- Cross-frame of a flooded 6,000 m vehicle; 48 a year. Datum: hull axis; mm.
- Skin inside: 574.6 square, R137.3. Its sliders (neck 10 × 7, head 20 × 6) run lengthwise at both sides, heights 85 and −79, and at bottom centre. The side ones drift up to 4 away from mid-height, the bottom one 2 either way; each has a spring ball. Two M5 skin screws: bottom, ±35.
- Side rails: inner faces ±260, heights −62 to 65, M6 at ±36, 6.6 holes.
- Top rail: 120 wide, underside 280.95, M6 at ±47.
- Keel channels: 45 wide at ±135, backs at −250, one M6 each.
- Sonars: 92 high, 40 deep, their middles at (±252, −150), tilted 15° down, two M6 50 apart.
- Lifting beams: M8 at ±46.35, heights 210 and 245; up to 19.2 kN per frame.
- Cable brackets: M5 at ±249, heights −10 and 15; cables run at ±222.

Nearly everything in the hull meets this frame in one plane, so I make it a flat plate. Titanium grade 2 needs no coating in seawater. At 12.7 mm thick, the plate's edges can be tapped M6 for the rails. A laser cuts the outline, and the holes are drilled in a jig.

The side rails sit in notches with 0.2 mm of play above and below. That is less than the 0.3 mm round their screws, so a notch edge takes the lift before the screws do.

The sliders get T-slots 14.4 mm wide at the neck and 24.4 mm at the head, which leaves room for the skin's drift. The corners stand back with a radius of 141.3 mm, so the shrinking skin does not bind there.

Two windows pass cables and water. The upper one stops at height 175, which leaves a band 106 mm deep for the lifting beams. A 20 mm web remains behind each sonar.

The part in build123d (millimetres):

```python
"""Rib, drawn lying flat: X runs across the hull, Y up and Z along its axis. Names with Y and Z keep the vehicle's axes: Y across, Z up."""

import math
from build123d import *

HALF, CORNER = 300, 150                             # half the section, and its corner radius
SKIN = 12.7
INSIDE = HALF - SKIN
THICK, THIN = 12.7, 6.35                            # titanium plate
SIDE_Y, SIDE_LOW, SIDE_TOP, SIDE_SCREWS = 260, -62, 65, (36, -36)
TOP_WIDTH = 120
TOP_SCREWS = 47
TOP_Z = INSIDE - THIN
KEEL_Y, KEEL_Z, KEEL = 135, -250, (45, 35, 4)       # the channels' middle and back; width, legs, wall
NOTCH_PLAY, CORNER_RELIEF = 0.4, 4                  # a rib's corners stand clear of the sliding skins
UPPER_SCREW_Z, LOWER_SCREW_Z, ANCHOR_SCREWS = 85, -79, (50, 70)       # the anchors' spacing: along the top rail, across the rib's foot
SLIDER_NECK = (10, 7)
SLIDER_HEAD = (20, 6)
SLIDER_PLAY = 0.3
GIRTH_PLAY = 4
DIMPLE = (3, 1.5)
EYE_SCREWS = (210, 245)
ARCH = (215, 175)
BEAM_Y = 40
SONAR_Y, SONAR_Z, SONAR_CANT, SONAR, SONAR_SCREWS, SONAR_WEB = 252, -150, 15, (40, 92), 50, 20
WINDOW_Y = 238
HOOK_SCREWS = (249, (-10, 15))
PITCH = {2.5: 0.45, 3: 0.5, 4: 0.7, 5: 0.8, 6: 1, 8: 1.25, 10: 1.5, 12: 1.75, 16: 2}
CLEAR = {2.5: 2.9, 3: 3.4, 4: 4.5, 5: 5.5, 6: 6.6, 8: 9, 10: 11, 12: 13.5}
SUNK_HEAD = 1.12                                    # radius of an ISO 10642 head, in diameters of its screw
SIDES = (1, -1)                                     # port, starboard


def facing(at, out):
    """A place on a face: its z points out of the work."""
    return Location(Plane(origin=at, z_dir=out))


def contour(points):
    return Face(Wire.make_polygon([(r, 0, z) for r, z in points]))


def sink(piece, outline, **hole):
    """Cuts a hole at each current place, and notes it on the piece for the drilling programs."""
    for place in Locations(Location()).locations:
        piece.__dict__.setdefault("holes", []).append(dict(hole, at=place.position, along=-Plane(place).z_dir))
    add(Solid.revolve(contour([(0, outline[0][1]), *outline]), 360, Axis.Z), mode=Mode.SUBTRACT)


def drilled(piece, d, depth, blind=False, ream=False, sunk=0, run_out=0):
    """A plain hole; sunk is the size of the ISO 10642 screw whose head lies in it, and the countersink goes on run_out above that head."""
    mouth = [(SUNK_HEAD * sunk + run_out, run_out), (d / 2, d / 2 - SUNK_HEAD * sunk)] if sunk else [(d / 2, 0)]
    sink(piece, [*mouth, (d / 2, -depth), (0, -depth - (0.3 if ream else 0.18) * d * blind)], d=d, depth=depth, blind=blind, ream=ream, sunk=2 * SUNK_HEAD * sunk)


def tapped(piece, thread, reach, through=0):
    """A tapped hole for a screw that goes reach into it; through is the thickness where the drill breaks out."""
    d, pitch = thread if isinstance(thread, tuple) else (thread, PITCH[thread])
    core = round(d - pitch, 1) if d < 13 else round(2 * (d - pitch)) / 2
    length = min(reach + 2 * pitch, through or math.inf)
    depth = through or length + 2 * pitch
    floor = [(core / 2, -length), (core / 2, -depth)] * (depth > length) + [(0, -depth - 0.18 * core * (not through))]
    sink(piece, [(d / 2, 0), (d / 2, -length), *floor], d=core, depth=depth, blind=not through, tap=d, pitch=pitch, length=length)


def finished(piece):
    piece.part.holes = getattr(piece, "holes", [])
    return piece.part


SIDE_SEATS = [facing((s * SIDE_Y, z, THICK / 2), (s, 0, 0)) for s in SIDES for z in SIDE_SCREWS]
TOP_SEATS = [facing((s * TOP_SCREWS, TOP_Z, THICK / 2), (0, 1, 0)) for s in SIDES]
KEEL_SEATS = [facing((s * KEEL_Y, KEEL_Z, THICK / 2), (0, -1, 0)) for s in SIDES]
SONAR_BACK = Pos(SONAR_Y, SONAR_Z) * Rot(0, 0, -SONAR_CANT) * Pos(-SONAR[0] / 2, 0)
SLOT_FLOOR = INSIDE - SLIDER_NECK[1] - SLIDER_HEAD[1] - SLIDER_PLAY
DIMPLES = [facing((s * SLOT_FLOOR, z, THICK / 2), (s, 0, 0)) for s in SIDES for z in (UPPER_SCREW_Z, LOWER_SCREW_Z)] + [facing((0, -SLOT_FLOOR, THICK / 2), (0, -1, 0))]


def rib_outline():
    lip, across = SLIDER_NECK[1] - SLIDER_PLAY, GIRTH_PLAY + NOTCH_PLAY
    slots = [Pos(s * INSIDE, z + math.copysign(GIRTH_PLAY / 2, z)) * Rot(0, 0, 90 * s) for s in SIDES for z in (UPPER_SCREW_Z, LOWER_SCREW_Z)] + [Pos(0, -INSIDE)]
    with BuildSketch() as outline:
        RectangleRounded(2 * INSIDE, 2 * INSIDE, CORNER - SKIN + CORNER_RELIEF)
        with Locations(*slots):
            Rectangle(SLIDER_NECK[0] + across, 2 * SLIDER_NECK[1], mode=Mode.SUBTRACT)
            with Locations((0, lip)):
                Rectangle(SLIDER_HEAD[0] + across, SLIDER_HEAD[1] + 2 * SLIDER_PLAY, align=(Align.CENTER, Align.MIN), mode=Mode.SUBTRACT)
        with Locations(*[(s * (SIDE_Y + 25), (SIDE_LOW + SIDE_TOP) / 2) for s in SIDES]):
            Rectangle(50, SIDE_TOP - SIDE_LOW + NOTCH_PLAY, mode=Mode.SUBTRACT)
        with Locations((0, TOP_Z + 25)):
            Rectangle(TOP_WIDTH + NOTCH_PLAY, 50, mode=Mode.SUBTRACT)
        with Locations(*[(s * KEEL_Y, KEEL_Z - 25) for s in SIDES]):
            Rectangle(KEEL[0] + NOTCH_PLAY, 50, mode=Mode.SUBTRACT)
    return outline.sketch


def drill_rib_edges(p):
    with Locations(*SIDE_SEATS, *TOP_SEATS, *KEEL_SEATS):
        tapped(p, 6, 12.5)
    with Locations(*DIMPLES):                       # for the sliders' plungers
        drilled(p, *DIMPLE, blind=True)


canted = lambda out, up: tuple((SONAR_BACK * Pos(out, up)).position)[:2]
mirrored = lambda points: [(-x, y) for x, y in points[::-1]]
notch = [canted(0, -SONAR[1] / 2 - 1), canted(120, -SONAR[1] / 2 - 1), (HALF + 40, canted(0, SONAR[1] / 2 + 1)[1]), canted(0, SONAR[1] / 2 + 1)]
window = [(88, KEEL_Z), (88, -228), (170, -228), canted(-SONAR_WEB, -60), canted(-SONAR_WEB, 60), (WINDOW_Y, -76), (WINDOW_Y, 28)]
with BuildSketch() as lower:
    Polygon(*window, *mirrored(window), align=None)
    fillet(lower.vertices(), 8)
with BuildSketch() as upper:
    RectangleRounded(2 * ARCH[0], 2 * ARCH[1], 90)
    Rectangle(2 * HALF, 2 * 56, mode=Mode.SUBTRACT)
    split(bisect_by=Plane.XZ, keep=Keep.BOTTOM)
with BuildPart() as p:
    with BuildSketch():
        add(rib_outline())
        add([lower.sketch, upper.sketch], mode=Mode.SUBTRACT)
        Polygon(*notch, align=None, mode=Mode.SUBTRACT)
        Polygon(*mirrored(notch), align=None, mode=Mode.SUBTRACT)
    extrude(amount=THICK)
    drill_rib_edges(p)
    with Locations(*[facing((s * ANCHOR_SCREWS[1] / 2, -INSIDE, THICK / 2), (0, -1, 0)) for s in SIDES]):
        tapped(p, 5, 8)
    with Locations(*[(s * (BEAM_Y + THICK / 2), z, THICK) for s in SIDES for z in EYE_SCREWS]):
        drilled(p, CLEAR[8], THICK, sunk=8)
    with Locations(*[(s * HOOK_SCREWS[0], z, THICK) for s in SIDES for z in HOOK_SCREWS[1]]):
        tapped(p, 5, THICK, through=THICK)
    backs = [(canted(0, v * SONAR_SCREWS / 2), canted(1, v * SONAR_SCREWS / 2)) for v in SIDES]
    with Locations(*[facing((s * a[0], a[1], THICK / 2), (s * (b[0] - a[0]), b[1] - a[1], 0)) for a, b in backs for s in SIDES]):
        drilled(p, CLEAR[6], SONAR_WEB)

result = finished(p)
```
